Two gears in a robot's hand, each of module 2 with 27 teeth and 14 mm wide, stand 108 mm apart. Halfway between them an idler passes the motion on. It turns on a fixed 10 mm pin by way of one ball bearing, 10 × 30 × 9 mm, whose inner ring is held on the pin with its middle 1 mm outward of the gears' middle plane. It carries 10 N·m at up to 5,600 rpm, in both directions and in oil. The gear has to come off the pin together with its bearing. Plan for 1,000 a year.

The spacing fixes the teeth: 27 of module 2, on a 54 mm pitch circle. They are 14 wide to match both neighbours. Every tooth is loaded on one flank by the first gear and on the other by the second, so it bends both ways each turn. Case-hardened 16MnCr5 takes that easily at 370 N.

The two tooth forces add up to about 740 N on the bearing, and one ball bearing is enough. It sits inside the gear, in a seat ground to 29.988 so that the outer ring cannot creep.

A 1.5 mm lip with a 25 mm opening stops the ring on one side, and a groove for an internal circlip holds it on the other. Gear and bearing therefore come off as one. The groove leaves 8.8 mm of metal below the tooth roots. There is no keyway, since no torque goes to the pin.

The part in FreeCAD (millimetres):

```python
"""Idler gear. z runs outward along the pin, and the gears' middle plane lies at z = 104."""

import math
import FreeCAD as App
import Part
from FreeCAD import Vector

BACKLASH = 0.1
SNUG = 0.012
WRIST_MODULE = 2
IDLER_BEARING = (10, 30, 9)
SPUR_TEETH, SPUR_FACE = 27, (97, 111)
IDLER_SEAT, IDLER_CLIP = (100.5, 109.5), (25, 31.4, 1.2)  # DIN 472
EDGE = 0.5


def polar(radius, angle):
    return Vector(radius * math.cos(angle), radius * math.sin(angle), 0)


def tooth_half_angle(module, teeth, radius, backlash):
    """Of a 20 degree involute tooth."""
    pitch = module * teeth / 2
    roll = [math.acos(min(pitch * math.cos(math.radians(20)) / r, 1)) for r in (pitch, radius)]
    return (math.pi * module / 2 - backlash) / (2 * pitch) + math.tan(roll[0]) - roll[0] - math.tan(roll[1]) + roll[1]


def spline(points):
    curve = Part.BSplineCurve()
    curve.interpolate(points)
    return curve.toShape()


def tooth_outline(module, teeth, backlash):
    """With a tooth on +x."""
    pitch = module * teeth / 2
    root, tip = pitch - 1.25 * module, pitch + 1.1 * module
    foot = pitch * math.cos(math.radians(20))
    radii, edges = [foot + (tip - foot) * k / 4 for k in range(5)], []
    halves = [tooth_half_angle(module, teeth, r, backlash) for r in radii]
    for middle in (2 * math.pi * k / teeth for k in range(teeth)):
        right = [polar(r, middle - h) for r, h in zip(radii, halves)]
        left = [polar(r, middle + h) for r, h in zip(radii, halves)]
        gap = [polar(root, middle + a) for a in (halves[0], math.pi / teeth, 2 * math.pi / teeth - halves[0])]
        edges += [
            Part.LineSegment(polar(root, middle - halves[0]), right[0]).toShape(),
            spline(right),
            Part.LineSegment(right[-1], left[-1]).toShape(),
            spline(left[::-1]),
            Part.LineSegment(left[0], gap[0]).toShape(),
            Part.Arc(*gap).toShape(),
        ]
    return Part.Wire(edges)


def spin(profile):
    """Revolves corners (diameter, z) about the z axis. The seam lies on -x, in a gap between teeth."""
    points = [Vector(-d / 2, 0, z) for d, z in profile]
    face = Part.Face(Part.makePolygon(points + points[:1]))
    return face.revolve(Vector(0, 0, 0), Vector(0, 0, 1), 360)


start, end = SPUR_FACE
tip = WRIST_MODULE * (SPUR_TEETH + 2)
seat = IDLER_BEARING[1] - SNUG
groove = IDLER_CLIP[1]
shoulder = 25

blank = spin([
    # outside
    (tip - 2 * EDGE, start),
    (tip, start + EDGE),
    (tip, end - EDGE),
    (tip - 2 * EDGE, end),
    # inside
    (shoulder + 2 * EDGE, end),
    (shoulder, end - EDGE),
    (shoulder, IDLER_SEAT[1] + EDGE),
    (shoulder + 2 * EDGE, IDLER_SEAT[1]),
    (seat, IDLER_SEAT[1]),
    (seat, IDLER_SEAT[0]),
    (groove, IDLER_SEAT[0]),
    (groove, IDLER_SEAT[0] - 1.3),
    (seat, IDLER_SEAT[0] - 1.3),
    (seat, start + EDGE),
    (seat + 2 * EDGE, start),
])

# The toothed prism stands 1 mm proud of the blank at both ends
teeth = Part.Face(tooth_outline(WRIST_MODULE, SPUR_TEETH, BACKLASH))
teeth.translate(Vector(0, 0, start - 1))
gear = blank.common(teeth.extrude(Vector(0, 0, end - start + 2)))

result = gear
Part.show(result)
```
